- Job: the upper blade of a pair of kitchen scissors. It cuts slippery food, and behind the pivot it strips stalks and grips caps and shells.
- Datum: pivot axis; x runs back toward the handle, y toward this blade's cutting side, z = 0 on the shank's inner face.
- Pivot: a 5.9 mm pin, with a 12.5 mm disc spring pressing 125 N on the outer face.
- Opposing blade: flat from x = -5 to 10, then bowed 0.5 mm toward this one at the tip. The edges must press on each other all along.
- Handle: plastic moulded on from about x = 32. Its straight bar fills y 2.5 to 12.5 and z ±6 as far as x = 84, then curves on into the loop; its bow rises from the front. From x = 32 to 49 the plastic reaches down to y = 0, where it stops against the other handle. The plastic won't bond to the metal.
- Cover: closed at x = -99.8, with 14 mm of room each side at the pivot.
- Load: 150 N at x = 75; up to 660 N at the edge, 17 mm from the pivot.
- Washed daily at 70 °C.
- 300,000 a year.

An edge that is washed daily calls for hardenable stainless: 420, blanked from 3 mm strip, hardened and ground to 2.4 mm. The flat round the pivot matches the opposing blade. Ahead of it the blade curves 0.5 mm toward its partner, so the spring makes the edges press.

The hole is reamed to 6 mm for a running fit. A 20° bevel thins the blade and a narrow 50° bevel cuts. Along it, 39 scallops at 2.05 mm pitch are meant to stop food from sliding.

The shank has a scalloped jaw and a bevelled notch for stalks. Since plastic won't bond, the tang has a lug and a 3.6 mm hole to lock it, and a horn reaches up into the bow to carry its pull. The tang is 4.5 mm wide to stay buried in the bar. Bending just behind the lug is 150 x 28 / 8.1 mm³ = 520 MPa, about a third of what the hardened steel bears.

The part in FreeCAD (millimetres):

```python
"""Upper blade."""

import math
import FreeCAD as App
import Part
from FreeCAD import Vector

BLADE_T = 2.4
BEVEL, LAND = 20, 0.35  # the wide bevel: degrees from the inner face, and its height over the shank's inner face
EDGE_BEVEL = 50  # the narrow bevel that cuts, blunt enough not to bite the other blade
TIP_X, RIDE_FRONT, RIDE_BACK = -100, -5, 10
SET = 0.5  # the blade's bow: how far the tip stands past the plane of the ride
RIDE_SLOPE = SET / (RIDE_BACK - TIP_X)
TANG_END = 86
EDGE = [(-104, 0.1, 0), (-54, 6.9, 880), (-11.5, 9, 3), (-11.5, 20, 0)]  # x, y, corner radius; the wheel runs out at the heel
BLANK = [  # x, y, corner radius
    (-103, 0.3, 0.9), (-64, -9.6, 300), (5.5, -12.6, 3),  # tip, spine, heel
    (12, 0.5, 2), (15, 0.5, 2), (16, -1.2, 1.5), (20.5, -2.6, 4), (26, 3.7, 7),  # notch and gripping jaw
    (35, 3.7, 1.5), (37, 1.9, 1.5), (45, 1.9, 1.5), (47, 4.5, 2),  # the tang's hook
    (TANG_END, 4.5, 2), (TANG_END, 9, 2), (40, 9, 3),  # tang along the bar
    (40, 23, 10), (48, 37.9, 1.5),  # a horn up the bow, so that the bow pulls on thick plastic and not on its lip
    (24, 15.1, 30), (-2.5, 11.9, 2), (-8.5, 9.4, 2), (-54, 7.2, 880),  # flare, throat, edge with its grinding stock
]
NOTCH_AT, NOTCH_R, NOTCH_BEVEL = (13.6, -1.2), 1.8, 57  # bevelled notch that strips stalks; it doesn't shut
TEETH, TOOTH_PITCH, FIRST_TOOTH = 39, 2.05, 12  # the first is measured along the edge from its start
TOOTH_R = 0.4  # the scallop between two teeth
KEY_AT, KEY_D = (38, 6.5), 3.6  # the handle's plastic runs through this hole
STEP_HOLE = 6
HANDLE_H = 12
UP = Vector(0, 0, 1)


def rounded(corners, closed=False):
    """A line through (x, y, radius) corners."""
    line = []
    points = [Vector(x, y, 0) for x, y, _ in corners]
    for i, (x, y, r) in enumerate(corners):
        start = end = points[i]
        if r:
            back = (points[i - 1] - points[i]).normalize()
            ahead = (points[(i + 1) % len(points)] - points[i]).normalize()
            half = back.getAngle(ahead) / 2
            start = points[i] + back * (r / math.tan(half))
            end = points[i] + ahead * (r / math.tan(half))
            middle = points[i] + (back + ahead).normalize() * (r / math.sin(half) - r)
        if i:
            line.append(Part.LineSegment(last, start).toShape())
        else:
            first = start
        if r:
            line.append(Part.Arc(start, middle, end).toShape())
        last = end
    if closed:
        line.append(Part.LineSegment(last, first).toShape())
    return Part.Wire(line)


def run_in(angle):
    """How far a bevel at that angle runs in over the blade's thickness."""
    return BLADE_T / math.tan(math.radians(angle))


def point_along(wire, distance):
    """The point at that distance from the wire's start."""
    for piece in wire.OrderedEdges:
        if distance <= piece.Length:
            return piece.valueAt(piece.getParameterByLength(distance))
        distance -= piece.Length
    raise ValueError("the wire is too short")


# everything above the inner face: shank, ride and curved blade
side = -3 * HANDLE_H
ride_back = Vector(RIDE_BACK, side, 0)
ride_front = Vector(RIDE_FRONT, side, RIDE_SLOPE * (RIDE_BACK - RIDE_FRONT))
tip = Vector(TIP_X, side, 0)
chord = tip - ride_front
lean = (ride_front - ride_back).normalize() + (tip - ride_front).normalize()  # from the ride to the middle of the bow
bow_middle = ride_front + lean * (chord.dot(chord) / 2 / lean.dot(chord))
bow = Part.Arc(ride_front, bow_middle, tip).toShape()
rest = Part.makePolygon([
    tip,
    Vector(TIP_X, side, 3 * BLADE_T),
    Vector(TANG_END + 1, side, 3 * BLADE_T),
    Vector(TANG_END + 1, side, 0),
    ride_back,
    ride_front,
])
above = Part.Face(Part.Wire([bow, rest])).extrude(Vector(0, 6 * HANDLE_H, 0))

# The blade's outline, ground to one thickness along its set.
blank = Part.Face(rounded(BLANK, closed=True)).extrude(UP * (BLADE_T + 2)).translated(Vector(0, 0, -1))
key_hole = Part.makeCylinder(KEY_D / 2, BLADE_T + 2, Vector(*KEY_AT, -1))
step_hole = Part.makeCylinder(STEP_HOLE / 2, BLADE_T + 2, Vector(0, 0, -1))
blank = blank.common(above).cut(above.translated(UP * BLADE_T)).cut([key_hole, step_hole])

# the two bevels, ground along the edge
edge = rounded(EDGE)
edge_start = edge.OrderedEdges[0]
along = edge_start.tangentAt(edge_start.FirstParameter)
across = along.cross(UP)
steep, wide = (math.tan(math.radians(a)) for a in (EDGE_BEVEL, BEVEL))
knee = LAND / (steep - wide)
profile = [
    Vector(EDGE[0][0], EDGE[0][1], 0) + across * u + UP * v
    for u, v in [(-1, -steep), (knee, knee * steep), (run_in(BEVEL), LAND + BLADE_T), (-1, LAND + BLADE_T)]
]
wheel = edge.makePipeShell([Part.makePolygon(profile + profile[:1])], True, False, 1)

# the cones are turned so that their seams lie clear of the blade
notch = Part.makeCone(NOTCH_R, NOTCH_R + run_in(NOTCH_BEVEL), BLADE_T)
notch = notch.rotated(Vector(0, 0, 0), UP, -90).translated(Vector(*NOTCH_AT, 0))
blade = blank.cut(wheel).cut(notch)

tooth_places = [point_along(edge, FIRST_TOOTH + k * TOOTH_PITCH) for k in range(TEETH)]
scallops = [
    Part.makeCone(TOOTH_R, TOOTH_R + run_in(EDGE_BEVEL) / 3, BLADE_T / 3)
    .rotated(Vector(0, 0, 0), UP, 90)
    .translated(place)
    for place in tooth_places
]

result = blade.cut(scallops)
Part.show(result)
```
